In each wheel of our rover a hexagonal dog on the gearhead's shaft drives the hub cap. Design the piece in the cap that receives it. It must pass 7 N m at stall, in both directions, but no side load or thrust.

The floor of the cap's seat is the datum. The seat is 27 mm across. Five 3.4 mm holes on a 22 mm circle lead through the floor, and M3 screws reach 4.5 mm past it. The dog measures 12.8 mm across flats. Its tip lies level with the floor, and an 18 mm collar begins 5.5 mm away. The dog needs 1 mm of free travel toward the floor, so 1 mm must stay free before the collar; the cap has room for the tip.

The place is closed and hard to reach, so wear matters. Four wheels on each of three rovers make 12 a year.

With 5.5 mm between floor and collar, and 1 mm to stay free, the socket can be 4.5 mm thick. I use all of it for the hexagon.

The hexagon is 13 mm across flats. Its 0.2 mm of play lets dog and cap run slightly out of line, so only torque passes. That play also brings the load toward the corners. If half of each flat bore over 3.5 mm, 7 N m would press it with about 50 MPa; at the corners it is several times more. Aluminium would wear there, so I choose stainless 420, tempered to 34 HRC.

The disc is turned to 26.9 mm for the seat, then broached and tapped before it is hardened. Five M3 threads go right through, and the screws end flush with the far face. Between a hexagon corner and the nearest thread 2 mm of steel remain. A 0.6 mm chamfer leads the dog in.

CAD program (FreeCAD, mm):

```python
"""Dog socket. z = 0 is the face toward the dog's collar; the face at z = SOCKET_T lies on the floor of the cap's seat."""

import math
import FreeCAD as App
import Part
from FreeCAD import Vector


def polar(radius, angle):
    return radius * math.cos(math.radians(angle)), radius * math.sin(math.radians(angle))


def ring(count, diameter, start=0):
    return [polar(diameter / 2, start + 360 * k / count) for k in range(count)]


PILOT_PLAY = 0.05
DOG_T = 6.5
DOG_L = 12
HEX = 13
END_FLOAT = 1
DOG_SCREWS = ring(5, 22, 36)
SOCKET_T = DOG_L - DOG_T - END_FLOAT
SOCKET_SEAT = 27
SOCKET_D = SOCKET_SEAT - 2 * PILOT_PLAY
HEX_CHAMFER = 0.6
BOTTOM_CHAMFER = 0.3
TOP_CHAMFER = 0.5


def chamfer_rim(shape, z, size):
    """Chamfer the circular edge that lies at height z."""
    rim = [e for e in shape.Edges if abs(e.CenterOfMass.z - z) < 1e-4]
    return shape.makeChamfer(size, rim)


def hexagon(flats, z=0):
    points = [Vector(x, y, z) for x, y in ring(6, flats / math.cos(math.radians(30)))]
    return Part.Face(Part.makePolygon(points + points[:1]))


socket = Part.makeCylinder(SOCKET_D / 2, SOCKET_T)
socket = chamfer_rim(socket, 0, BOTTOM_CHAMFER)
socket = chamfer_rim(socket, SOCKET_T, TOP_CHAMFER)

socket = socket.cut(hexagon(HEX).extrude(Vector(0, 0, SOCKET_T)))

# 45 degree lead-in; the cone runs on past the flats into the open hexagon
lead_in = HEX / 2 + HEX_CHAMFER
lead_in_h = 2 * HEX_CHAMFER
socket = socket.cut(Part.makeCone(lead_in, lead_in - lead_in_h, lead_in_h))

for x, y in DOG_SCREWS:
    socket = socket.cut(Part.makeCylinder(3 / 2, SOCKET_T, Vector(x, y, 0)))

result = socket.removeSplitter()
Part.show(result)
```
